On each carriage of a gantry robot, a 10 mm lead for the tooling has to rise, turn over and hang in a loop to a mast that moves up and down beside it, and it needs a support: 24 a year. The carriage plate offers two M10 threads, one 120 mm above the other, and ends 35 mm above the upper one. Two clips with M5 screws hold the lead 840 mm above the lower thread; just above them it turns over at a radius of 35 mm, so that its two runs are 70 mm apart, with each screw 13 mm inside its run, and the carriage can stop at 15 m/s² with dust and spatter about.

The lead weighs next to nothing, so the post mainly has to stand up by itself and keep the two runs from being snagged. A steel channel does both. At 100 x 40 x 5 mm it is 90 mm wide inside, and the two runs with their clips take 85 mm. The flanges shield them on both sides.

It is S355 channel, sawn to 1040 mm, which carries it past the top of the lead's turn. The flat back lies on the carriage plate, held by two M10 screws. In a hard stop it bends across its 100 mm width, its stiff way.

The clips' screws go into M5 threads in the 5 mm back, 22 mm either side of the middle, so no nuts are needed behind. Three 35 mm holes are drilled along the back.

CAD program (build123d, mm):

```python
"""Chain post. A channel along X, which points up, with its back on z = 0 and its lower end on x = 0, 30 mm below the lower M10 thread.

The heights in POST_Z, POST_SCREWS, POST_HOLES and CLIP_Z count from a level 290 mm below that thread.
"""

from collections import namedtuple
from build123d import *

Tube = namedtuple("Tube", "w h wall r")
FRONT, REAR = -1, 1
CLEAR = {5: 5.5, 6: 6.6, 8: 9, 10: 11, 12: 13.5, 16: 17.5, 20: 22, 24: 26}
POST = Tube(100, 40, 5, 0)
POST_Z = (260, 1300)
POST_SCREWS, POST_HOLE, POST_HOLES = (290, 410), 35, (790, 1015, 1240)
CLIP_Z = 1130
CLIP_PITCH = 70
CLIP_SCREW = 13
CLIP_SCREWS = [k * (CLIP_PITCH / 2 - CLIP_SCREW) for k in (FRONT, REAR)]


def holes(d, points, depth=None):
    with Locations(*points):
        Hole(d / 2, depth)


with BuildPart() as part:
    with BuildSketch(Plane.YZ):
        Rectangle(POST.w, POST.h, align=(Align.CENTER, Align.MIN))
        with Locations((0, POST.wall)):
            Rectangle(POST.w - 2 * POST.wall, POST.h, align=(Align.CENTER, Align.MIN), mode=Mode.SUBTRACT)
    extrude(amount=POST_Z[1] - POST_Z[0])
    holes(CLEAR[10], [(z - POST_Z[0], 0) for z in POST_SCREWS])
    holes(POST_HOLE, [(z - POST_Z[0], 0) for z in POST_HOLES])
    holes(5, [(CLIP_Z - POST_Z[0], y) for y in CLIP_SCREWS])

result = part.part
```
